- Hinge pin in the linkage of a hand shear. It joins one 9.6 mm thick middle piece to two outer plates, each 6 mm thick.
- All bores are 10 mm. The pin may turn in any of them, with 0.03 to 0.15 mm of play.
- Each outer plate needs 0.25 mm of free space on both faces.
- The pin must stay in place by itself, and one fitter must be able to fit it with hand tools.
- Load: 8.5 kN from the middle piece, shared equally by the outer plates, for 100,000 strokes.
- Grease at assembly only; dust and swarf.
- Needed: 6,000 a year.

Bending decides the material. Each plate takes 4.25 kN, acting 5.65 mm from the centre of that half's load in the middle piece, so the pin bends with 24 Nm. At 9.94 mm diameter that is about 250 MPa, while shear is only 55 MPa. Case-hardened 16MnCr5 gives a tough core and a hard skin for the little grease it gets.

The pin is turned from bar, hardened, ground and copper plated. The clearance comes off the pin: 9.94 mm in standard 10 mm bores leaves 0.06 mm of play.

A retaining ring at each end holds it, so it needs no head and goes in from either side. The grooves are 9.6 mm in diameter and 1.1 mm wide, for DIN 471 10 × 1 rings. Their inner faces are 22.6 mm apart: 21.6 mm of plates and four gaps of 0.25 mm. At 32 mm long, the pin keeps 3.6 mm beyond each groove. Chamfers of 0.5 mm lead it into the bores.

The part in CadQuery (millimetres):

```python
"""Link pin."""

import cadquery as cq

PLAY, SIDE_PLAY = 0.06, 0.25  # of the link pins; each side of a link, for paint and the plate's tolerance
PIN_BORE = 10
BLADE_T = 9.6
LINK_T = 6
PIN_L = 32
GROOVE_D = 9.6
GROOVE_W = 1.1
GRIP = BLADE_T + 2 * LINK_T + 4 * SIDE_PLAY
CHAMFER = 0.5

pin = (
    cq.Workplane("XY")
    .circle((PIN_BORE - PLAY) / 2)
    .extrude(PIN_L / 2, both=True)
    .edges("%CIRCLE")
    .chamfer(CHAMFER)
)

grooves = (
    cq.Workplane("XZ")
    .center(0, 0)
    .pushPoints([(GROOVE_D / 2 + 0.5, z * (GRIP + GROOVE_W) / 2) for z in (-1, 1)])
    .rect(1, GROOVE_W)
    .revolve(360, (0, 0, 0), (0, 1, 0))
)

result = pin.cut(grooves)
```
